A thin tie, about 2 m long, runs between the two sides of a garden swing's stand near the ground and comes in two tubes that the buyer joins in the middle. This piece joins them: the tubes are 14 mm outside and 11.6 mm inside, their ends stand 1 mm either side of the middle, and each has an upright 6.4 mm hole 63 mm from the middle, one for the buyer's M6 bolt and the other free for fixing the piece at the factory. The joint sits where a knock from a foot bends the tie most, so it should be about as strong in bending as the tubes, whose section modulus is 142 mm³; it lives outdoors, and 20,000 are needed a year.

The joint must match the tubes in bending yet fit inside them, so it is solid. An 11 mm rod of S235 has a section modulus of π × 11³ / 32 = 131 mm³, close to the tube's 142. A tube of the same diameter would fall further short.

The rod is sawn to 170 mm and cross-drilled once, 6.4 mm, at 63 mm from its middle for the M6 bolt. The other end stays undrilled and is plug-welded through the second tube's hole, so the buyer has one bolt to fit. Powder coat follows the welding.

At 11 mm the rod has 0.6 mm of play in the bore, which leaves room for the coating. Some 84 mm sits in each tube, so that play lets the joint kink by no more than about 0.4 degrees. The rod runs 22 mm past the bolt's centre, which leaves ample metal beyond the hole.

The part in OpenSCAD (millimetres):

```openscad
// Tie dowel.

$fn = 96;

tie_bolt_x = -63;
dowel_d = 11;
dowel_l = 170;  // plug-welded in one half of the tie, bolted in the other
hinge_hole = 6.4;

module dowel() {
    rotate([0, 90, 0])
        cylinder(d = dowel_d, h = dowel_l, center = true);
}

module bolt_hole() {
    translate([tie_bolt_x, 0, 0])
        cylinder(d = hinge_hole, h = 2 * dowel_d, center = true);
}

difference() {
    dowel();
    bolt_hole();
}
```
